Two identical jaws form the nose of an automatic screwdriver. They catch a blown M6 socket screw (head 10), hold it upright, and part when a 6 mm bit pushes it through. Datum: bit axis, and a level 0.1 below the body's underside.

- Each jaw turns on a 3 mm pin, 13.75 from the axis and 7 up, between lugs 10.4 apart.
- The body's side is 8.5 from the axis; the jaw must stop against it at 6° open. Closed, the jaws meet.
- Spring: 6.5 outside, 19 up, pressing outward from a seat 7 from the axis; 33 N at 8.5 long.
- The screw leaves an 11.5 bore in the body.
- The nose ends 42 below the datum. Its lowest 28 must enter a 35 mm pocket, jaws open.
- A jam can load the pair with 165 N downward.
- Screws strike it every 5 s, two shifts; 600 jaws a year.

Each jaw is half a funnel with a tail. Turning a whole funnel and milling it to the half gives true round seats without special tools. The steel is 42CrMo4, hardened all along the screw's way and blackened.

Inside, a mouth of 20.8 mm shows no ledge to a screw leaving the 11.5 bore. It narrows to 11, then by a seat of 20° a side to 6.6 mm, which passes the thread and stops the head. Two 45° flanks beside the seat take the head when the bit pushes: four in all part the jaws and keep the screw upright.

The spring acts 12 mm above the pivot and the head about 38 below, so 33 N becomes some 10 N of grip. The tail's inner face, 2 mm from the body, gives the 6° stop.

Outside, the nose is at most 18.5 mm for 32 mm up from the tip, and about 27 at full opening.

The model, in OpenSCAD:

```openscad
// Short jaw.

$fn = 96;

eps = 0.01;

LEAD = 0.3;
PASSAGE = 11;
PIVOT_Y = 13.75;
PIVOT_Z = 7;
PIVOT_D = 3;
JAW_SPRING_Z = 19;
JAW_POCKET = [7, 1.5, 5];
JAW_NOSE_D = 18.5;
JAW_TIP = [11, 4.5, 3.5];
JAW_HEAD_D = 40;
JAW_HEAD = [23, 18, 3];
JAW_CONE = 7;
JAW_ROOT = 2.2;
JAW_TAIL = [10.2, 10.5, 17, 26];  // tail: width, inner and outer face, height
JAW_FUNNEL = [20.8, 15];
JAW_MOUTH = [6.6, 6];
JAW_SEAT = 20;       // half angle of the seat
FLANK_AT = 0.7;      // where the flanks begin, in radii of the bore
FLANK_RUN_OUT = 6;
JAW_SEAT_L = (PASSAGE - JAW_MOUTH[0]) / 2 / tan(JAW_SEAT);

long = 42;

wide = JAW_TAIL[0];
inner = JAW_TAIL[1];
outer = JAW_TAIL[2];
high = JAW_TAIL[3];

function both(y) = [-y, y];

// Half section of the turned piece, with its square outer corners chamfered.
module jaw_section(long) {
    tip = JAW_TIP[0];
    shoulder = JAW_TIP[1] - long;
    mouth = JAW_MOUTH[0];
    knee = JAW_MOUTH[1] - long;
    polygon([
        [mouth / 2 + LEAD, -long],
        [tip / 2 - LEAD, -long],
        [tip / 2, LEAD - long],
        [tip / 2, shoulder],
        [(tip + 1) / 2, shoulder],
        [JAW_NOSE_D / 2, shoulder + JAW_TIP[2]],
        [JAW_NOSE_D / 2, -JAW_HEAD[2] - JAW_CONE],
        [JAW_HEAD_D / 2, -JAW_HEAD[2]],
        [JAW_HEAD_D / 2, 0],
        [JAW_FUNNEL[0] / 2, 0],
        [PASSAGE / 2, -JAW_FUNNEL[1]],
        [PASSAGE / 2, knee + JAW_SEAT_L],
        [mouth / 2, knee],
        [mouth / 2, LEAD - long]
    ]);
}

// Where a 45 degree flank leaves mouth and seat for the split. The screw's head
// rides on the four flanks, which part the jaws and keep it upright.
function flank_path(long, side) =
    let (
        knee = JAW_MOUTH[1] - long,
        places = [
            [JAW_MOUTH[0], -long - 1],
            [JAW_MOUTH[0], knee],
            [PASSAGE, knee + JAW_SEAT_L],
            [JAW_MOUTH[0], knee + JAW_SEAT_L + FLANK_RUN_OUT]
        ]
    )
    [for (p = places) [side * FLANK_AT * p[0] / 2, FLANK_AT * p[0] / 2, p[1]]];

// A right-angled groove, open to -y, with its root on the path.
module vee(path, deep) {
    for (k = [0 : len(path) - 2]) {
        start = path[k];
        run = path[k + 1] - start;
        heading = atan2(run[2], run[0]);
        spread = acos(-run[1] / norm([run[0], run[2]]));
        rim = [for (a = both(spread))
            start + deep * [cos(heading + a), -1, sin(heading + a)]];
        face = [start, rim[0], rim[1]];
        polyhedron(
            points = concat(face, [for (p = face) p + run]),
            faces = [[0, 2, 1], [3, 4, 5], [0, 1, 4, 3], [1, 2, 5, 4], [2, 0, 3, 5]]
        );
    }
    translate(path[len(path) - 2] - [0, deep, 0])
        rotate([-90, 0, 0])
            cylinder(r1 = deep, r2 = 0, h = deep);
}

// Outline of the tail with its filleted root, sunk into the head by 1.
module tail_section() {
    translate([0, high - wide / 2])
        circle(d = wide);
    translate([-wide / 2, -1])
        square([wide, high - wide / 2 + 1]);
    difference() {
        translate([-wide / 2 - JAW_ROOT, -1])
            square([wide + 2 * JAW_ROOT, JAW_ROOT + 1]);
        for (side = both(1))
            translate([side * (wide / 2 + JAW_ROOT), JAW_ROOT])
                circle(r = JAW_ROOT);
    }
}

difference() {
    union() {
        intersection() {
            rotate_extrude($fn = 192)
                jaw_section(long);
            translate([-JAW_HEAD[0] / 2, 0.02, -long - 1])
                cube([JAW_HEAD[0], JAW_HEAD[1], long + 2]);
        }
        translate([0, outer, 0])
            rotate([90, 0, 0])
                linear_extrude(height = outer - inner)
                    tail_section();
    }

    for (side = both(1))
        vee(flank_path(long, side), PASSAGE / 2);

    // pivot
    translate([-wide, PIVOT_Y, PIVOT_Z])
        rotate([0, 90, 0])
            cylinder(d = PIVOT_D + 0.1, h = 2 * wide);

    // spring pocket
    translate([0, inner - eps, JAW_SPRING_Z])
        rotate([-90, 0, 0])
            cylinder(d = JAW_POCKET[0], h = JAW_POCKET[2] + eps);
}
```
